The far end of a strap tensioner's shaft needs a bearing in the cheek of its steel head. The journal is 19.96 mm in diameter and ends level with the cheek's outer face, with a 0.5 mm chamfer. The cheek is 7 mm thick, 54 to 61 mm from the datum (the lever's middle plane), and is bored 24 mm. A feed wheel on the shaft ends at 52 mm; it should be kept off the cheek but have about 0.5 mm of side play.

At overload the journal presses with 8.8 kN. It turns slowly, a quarter turn at a time, with a drop of oil now and then, in dusty yards. The shaft is drawn out through this bearing whenever the wheel is changed, and the bearing has to stay where it is. 3,000 a year.

Slow turning under high load with little oil suits a plain bush of phosphor bronze. A needle cage would fit the 2 mm between journal and bore, but it runs directly on both, so both would have to be hardened and ground, and nothing would hold it when the shaft is drawn.

I make it 8.5 mm long: flush with the cheek's outer face and 1.5 mm proud inside. The bore's countersink at the inner end and the journal's chamfer at the outer end take 0.5 mm each, so 7.5 mm carries. The extra length brings the pressure down to 8,800 / (20 × 7.5) = 59 MPa, and the projecting end is the face that the wheel runs against, 0.5 mm away.

The outside is 24.05 mm, so 0.05 mm of interference holds the bush when the shaft is drawn. Pressing it in closes the bore, so I turn that to 20.04 mm and expect it to end near 20.00 mm, which leaves the journal about 0.04 mm of play. Bore and outside are turned in one chucking to keep them concentric. The inner end, which enters the cheek first, has a 0.5 mm chamfer outside.

CAD program (FreeCAD, mm):

```python
"""Bush."""

import FreeCAD as App
import Part
from FreeCAD import Vector

FAR_JOURNAL_D = 20
EDGE = 0.5
BUSH_Y = (52.5, 61)
BUSH_D, BUSH_PRESS, BUSH_BORE = 24, 0.05, FAR_JOURNAL_D + 0.04  # pressing closes the bore to about 20; the journal is turned 0.04 smaller


def width(span):
    return span[1] - span[0]


base = Vector(0, 0, BUSH_Y[0])
bush = Part.makeCylinder((BUSH_D + BUSH_PRESS) / 2, width(BUSH_Y), base)
bush = bush.cut(Part.makeCylinder(BUSH_BORE / 2, width(BUSH_Y), base))
bottom_edges = [e for e in bush.Edges if e.BoundBox.ZMax < BUSH_Y[0] + EDGE]
bush = bush.makeChamfer(EDGE, bottom_edges)

result = bush
Part.show(result)
```
